- Keeps water out of the electronics room of a forearm orthosis: IP27, with sweat and rinsing.
- It lies between a cover and a shell's rim. The cover's underside is a cylinder of radius 65.6; the rim is 1.0 mm away, and up to 0.15 mm more where it bows between screws.
- Datum: x to the elbow, y into the arm, z up. The cylinder's axis is yawed −2.3° and rises 4°; the skin side, 1.6 mm above the underside, touches (0, 7.2, 43).
- Line to seal (x/z): 70.2/58.9, 76/58.4, 88/59.6, 104/61.6, 120/63.4, 134/64.6, 144/63.2, 152/57.6, 158.9/48.2, 164.4/35.8, 167.5/23, 168.5/13, 167.5/9.3, 162/5.3, 152/2.7, 138/2.3, 124/3.5, 113/7.3, 100/11.9, 86/14.5, 70.2/16.9, then straight back along the shell's partition, which is 1.4 mm thick.
- The shell's wall is 1.8 mm thick. The cover's few screws can't press hard.
- 2,000 a year.

A solid rubber seal would push the rim away between the screws, so I take soft closed-cell silicone sponge. At 1.6 mm thick it is squeezed 38% in the 1.0 mm gap, and still 28% where the gap opens to 1.15 mm.

The strip reaches 1.9 mm outside the given line and 1.2 mm inside it. At 3.1 mm wide it is broader than the 1.8 mm wall it seals on.

It is one closed ring without a joint: smooth arcs round the rim, and a straight run along the partition. It is cut flat from self-adhesive sheet with a steel-rule die and stuck to the curved cover, so its edges point to the cylinder's axis. The flat outline is therefore the line unrolled at the middle of the sponge.

The model, in build123d:

```python
"""Gasket, in the cylinder's own frame: the origin is the brief's point (0, 7.2, 43), x runs along the cylinder's axis to the elbow, y down, and z into the arm, toward that axis."""

import math
from build123d import *

def frame(origin, yaw=0, pitch=0, roll=0):
    return Pos(origin) * Rot(Z=yaw) * Rot(Y=-pitch) * Rot(X=roll)


def at(place, *point):
    return (place * Pos(*point)).position


LINING = 1.6  # covers on the skin side
TROUGH, TROUGH_R = frame((0, 7.2, 43), -2.3, 4, -90), 64
GASKET = 1.6
GASKET_OUT = 1.9
GASKET_IN = 1.2
GASKET_R, GASKET_ARCS = TROUGH_R + LINING + GASKET / 2, 7
GASKET_LINE = [(70.2, 58.9), (76, 58.4), (88, 59.6), (104, 61.6), (120, 63.4), (134, 64.6), (144, 63.2), (152, 57.6), (158.9, 48.2), (164.4, 35.8), (167.5, 23),
               (168.5, 13), (167.5, 9.3), (162, 5.3), (152, 2.7), (138, 2.3), (124, 3.5), (113, 7.3), (100, 11.9), (86, 14.5), (70.2, 16.9)]  # x, z of the gasket's line


def sleeve(radius, low, high):
    """The layer from low to high over a hollow cylinder that touches z = 0 along the x axis."""
    with BuildPart() as layer:
        with BuildSketch(Plane.YZ.offset(-150)):
            with Locations((0, radius)):
                Circle(radius - low)
                Circle(radius - high, mode=Mode.SUBTRACT)
            Polygon((0, radius), (-2 * radius, 0.6 * radius), (-2 * radius, -radius), (2 * radius, -radius), (2 * radius, 0.6 * radius), align=None, mode=Mode.INTERSECT)
        extrude(amount=400)
    return layer.part


def trough_y(x, z, height=0):
    """The y of the cover's skin side at x, z of the brief's datum, or of a layer that lies so far over it."""
    axis = TROUGH.x_axis.direction
    p, e = (v - axis * v.dot(axis) for v in (Vector(x, 0, z) - at(TROUGH, 0, 0, TROUGH_R), Vector(0, 1, 0)))
    return (-p.dot(e) - math.sqrt(p.dot(e) ** 2 - e.dot(e) * (p.dot(p) - (TROUGH_R - height) ** 2))) / e.dot(e)


def gasket_edge(reach, radius=GASKET_R, steps=12):
    """The gasket's edge so far outside its line, in a plane so far from the forearm's axis: arcs round the shell's rim, and a straight along the partition."""
    spots = [at(TROUGH.inverse(), x, trough_y(x, z, TROUGH_R - GASKET_R), z) for x, z in GASKET_LINE]
    line = Edge.make_spline([Vector(p.X, GASKET_R * math.asin(p.Y / GASKET_R)) for p in spots])
    flat = [line @ (k / steps / GASKET_ARCS) for k in range(steps * GASKET_ARCS + 1)]
    sides = [(b - a).normalized().rotate(Axis.Z, -90) for a, b in zip(flat, flat[1:] + flat[:1])]
    edge = [p + (sides[k - 1] + sides[k]) * reach / (1 + sides[k - 1].dot(sides[k])) for k, p in enumerate(flat)]
    points = [Vector(p.X, radius * math.tan(p.Y / GASKET_R), TROUGH_R - radius) for p in edge]
    arcs = [Edge.make_spline(points[k * steps:(k + 1) * steps + 1], parameters=list(range(steps + 1))) for k in range(GASKET_ARCS)]
    return Wire([*arcs, Edge.make_line(points[-1], points[0])])


with BuildPart() as gasket:
    for reach, mode in ((GASKET_OUT, Mode.ADD), (-GASKET_IN, Mode.SUBTRACT)):
        add(Solid.make_loft([gasket_edge(reach, radius) for radius in (GASKET_R + GASKET, GASKET_R / 2)], ruled=True), mode=mode)
    add(sleeve(TROUGH_R, -LINING - GASKET, -LINING), mode=Mode.INTERSECT)

result = gasket.part
```
